- Needed: 300 a year, for the spindle of a wafer aligner in a clean room.
- It clamps two bearing outer rings and the sleeve between them against a lip, with about 375 N. Bearing widths may add up to 0.24 short.
- Datum: the upper bearing's top face, at nominal width.
- Aluminium housing: M40 x 0.5 internal thread from 0.6 to 3.5, where its collar ends. Its floor is at -0.5.
- Bearing: outer ring 23.1 to 26 across; the inner ring, up to 19.9, turns.
- Spindle: a 19.5 collar stands on the inner ring. A head 27.9 across starts at 2.5, turns at up to 120 rpm and is fitted afterwards, from above.
- The turning chuck's underside is at 4.5.
- It must be tightened from above before the spindle is in, and stay removable.

A ring nut follows the bearings' real width, where a cover screwed down to a fixed face would leave narrow ones loose. With 0.5 between nut and floor, a stack 0.24 short is still clamped.

It is turned from stainless 303 and passivated. An aluminium nut could gall in the aluminium housing's fine thread. The clamping force asks for about 0.2 x 0.04 m x 375 N = 3 N m.

- **Bore:** 24, so that it presses the outer ring and passes the inner one with 2 to spare.
- **Cup:** above 2 mm the bore opens to 29. The spindle's head dips into it with 0.5 below and 0.55 around.
- **Height:** 3.5, flush with the collar and 1 below the chuck.
- **Tool holes:** two of 2.5 on a 34.5 circle take a pin spanner, at 3 / 0.0345 = 87 N each. They need no height above the nut.

CAD program (FreeCAD, mm):

```python
"""Bearing retainer. A ring nut, tightened to 3 N m: it clamps both outer rings and the sleeve on the housing's lip, whatever their widths."""

import math
import FreeCAD as App
import Part
from FreeCAD import Vector

edge = 0.3  # broken edges
lip_d = 24
retainer_d = 40
retainer_h = 3.5
retainer_t = 2
retainer_cup_d = 29
retainer_pcd, retainer_hole_d = 34.5, 2.5  # for a pin spanner


def circle_of(pcd, count, start=0):
    turns = [math.radians(start + k * 360 / count) for k in range(count)]
    return [(pcd / 2 * math.cos(t), pcd / 2 * math.sin(t)) for t in turns]


def turned(*profile):
    """Revolves a closed profile of (diameter, z) about z."""
    points = [Vector(d / 2, 0, z) for d, z in profile]
    section = Part.Face(Part.makePolygon(points + points[:1]))
    return section.revolve(Vector(0, 0, 0), Vector(0, 0, 1), 360)


retainer_holes = circle_of(retainer_pcd, 2)

retainer = turned((lip_d, 0), (retainer_d - 2 * edge, 0), (retainer_d, edge), (retainer_d, retainer_h), (retainer_cup_d, retainer_h),
                  (retainer_cup_d, retainer_t), (lip_d, retainer_t))
retainer = retainer.cut([Part.makeCylinder(retainer_hole_d / 2, retainer_h + 2, Vector(x, y, -1)) for x, y in retainer_holes])

result = retainer
Part.show(result)
```
